Metal shelves slide into a vacuum chamber and serve as electrodes at 13.56 MHz. Each shelf runs in a pair of guides on the side walls, which must insulate it. 600 guides a year.

- Shelf: aluminium, 2 mm thick, its edge 13.5 mm from the wall. It reaches 120 °C while the walls may still be cold.
- Ears on the shelf come to rest 11.5 mm behind the chamber's mouth; the guide starts behind them. A rear stop stands 342 mm behind the mouth.
- Wall threads: M5, 11 mm below the shelf's top face, at 52, 162 and 272 mm behind the mouth.
- Shelves are 70 mm apart.
- Drawn out 300 mm with its load, a shelf lifts against each guide with 75 N, 42 mm behind the mouth.
- Oxygen plasma and vacuum: no grease, no trapped air.
- The operator should find the entry easily.

PTFE insulates at radio frequency, slides without grease and stands the heat and oxygen. It is milled from bar: 300 mm long, 25 deep, 32.6 high.

The groove is 2.6 mm high for the 2 mm shelf and leaves 1 mm behind each edge. A 423 mm aluminium shelf grows about 1 mm when it is 100 K hotter than the walls, so the 2 mm in total keeps it free.

The upper lip is 12 mm thick. Under the 75 N lift, spread over the last 18 mm of contact, it sees 1.2 MPa, or 2.2 MPa if the shelf bears on the lip's edge alone. PTFE at 120 °C yields at 3 to 4 MPa, so a 5.4 mm lip, which would see at least 5.8 MPa, is too thin. The 12 mm lip still needs a test with a hot shelf. At each end the lip stands back 12 mm, so the shelf can be laid on the lower ledge first and then pushed in. Both ends are alike, so one part serves left and right.

Three counterbores sink the screw heads 10 mm from the wall, under 4 mm of PTFE, away from the live shelf. The screws are vented.

The model, in build123d:

```python
"""Shelf rail. x = 0 is the wall, y = 0 the rail's mid-length, 162 mm behind the chamber's mouth, and z = 0 the top face of a shelf at rest."""

from build123d import *

RIGHT = (1, 0, 0)
STANDING = (Align.CENTER, Align.CENTER, Align.MIN)
CUT = Mode.SUBTRACT
HERE = Location()


def facing(point, way, across=None):
    """A place at point whose z looks along way; seen from there, its x runs to the right unless across is given."""
    return Plane(point, x_dir=across or (RIGHT if way[2] else (-way[1], way[0], 0)), z_dir=way).location


def seats(points, way):
    """Places of like screws or fittings: z = 0 under the head, +z out of the work."""
    return [facing(point, way) for point in points]


def on(bases, places):
    """The pattern of places, repeated on each base."""
    return [base * place for base in bases for place in places]


CLEAR = {3: 3.4, 4: 4.5, 5: 5.5, 6: 6.6, 8: 9, 12: 13}
COUNTERBORE = {4: 8.5, 5: 10, 8: 14}
ROOM_W = 450
SHELF_W = 423
SHELF_T = 2
SHELF_PLAY = 1  # on each side, for a hot shelf between cold walls
RAIL_L, RAIL_W, RAIL_OVER, RAIL_UNDER, RAIL_GROOVE = 300, 25, 12.6, 20, 2.6  # leaves a lip of 12 over the groove, as hot PTFE is weak
RAIL_BACK = (ROOM_W - SHELF_W) / 2 - SHELF_PLAY
RAIL_MOUTH, RAIL_MOUTH_R = 12, 6.5
RAIL_HOLES = seats([(10, y, -11) for y in (-110, 0, 110)], RIGHT)


def block(x0, x1, y0, y1, z0, z1, mode=Mode.ADD):
    with Locations((x0, y0, z0)):
        Box(x1 - x0, y1 - y0, z1 - z0, align=Align.MIN, mode=mode)


def boss(d, z0, z1, places=(HERE,), mode=Mode.ADD):
    with Locations(*on(places, [Pos(0, 0, z0)])):
        Cylinder(d / 2, z1 - z0, align=STANDING, mode=mode)


def drill(d, places, deep, at=HERE, start=0):
    """Holes under the places, from start to deep below them, in a piece that stands at at."""
    boss(d, -deep, -start, on([at.inverse()], places), CUT)


def counterbore(d, places, deep, at=HERE):
    drill(CLEAR[d], places, deep, at)
    drill(COUNTERBORE[d], places, 0, at, -20)


def outline(points, plane=Plane.XY):
    """A closed sketch through corners (u, v) or (u, v, radius)."""
    with BuildSketch(plane) as sketch:
        Polygon(*[point[:2] for point in points], align=None)
        for u, v, radius in (point for point in points if len(point) == 3):
            fillet(sketch.vertices().sort_by_distance((u, v, 0))[0], radius)
    return sketch.sketch


def prism(points, start, end, plane=Plane.XY, mode=Mode.ADD):
    extrude(outline(points, plane.offset(start)), end - start, dir=plane.z_dir, mode=mode)


with BuildPart() as rail:
    block(0, RAIL_W, -RAIL_L / 2, RAIL_L / 2, -RAIL_UNDER, RAIL_OVER)
    block(RAIL_BACK, RAIL_W, -RAIL_L / 2, RAIL_L / 2, -SHELF_T, RAIL_GROOVE - SHELF_T, CUT)
    for side in (-1, 1):  # the upper lip stands back, so that a shelf can be laid on first
        end, lip = side * RAIL_L / 2, side * (RAIL_L / 2 - RAIL_MOUTH)
        prism([(RAIL_BACK, end), (RAIL_BACK, lip, RAIL_MOUTH_R), (RAIL_W, lip), (RAIL_W, end)], -SHELF_T, RAIL_OVER, mode=CUT)
    counterbore(5, RAIL_HOLES, RAIL_W)

result = rail.part
```
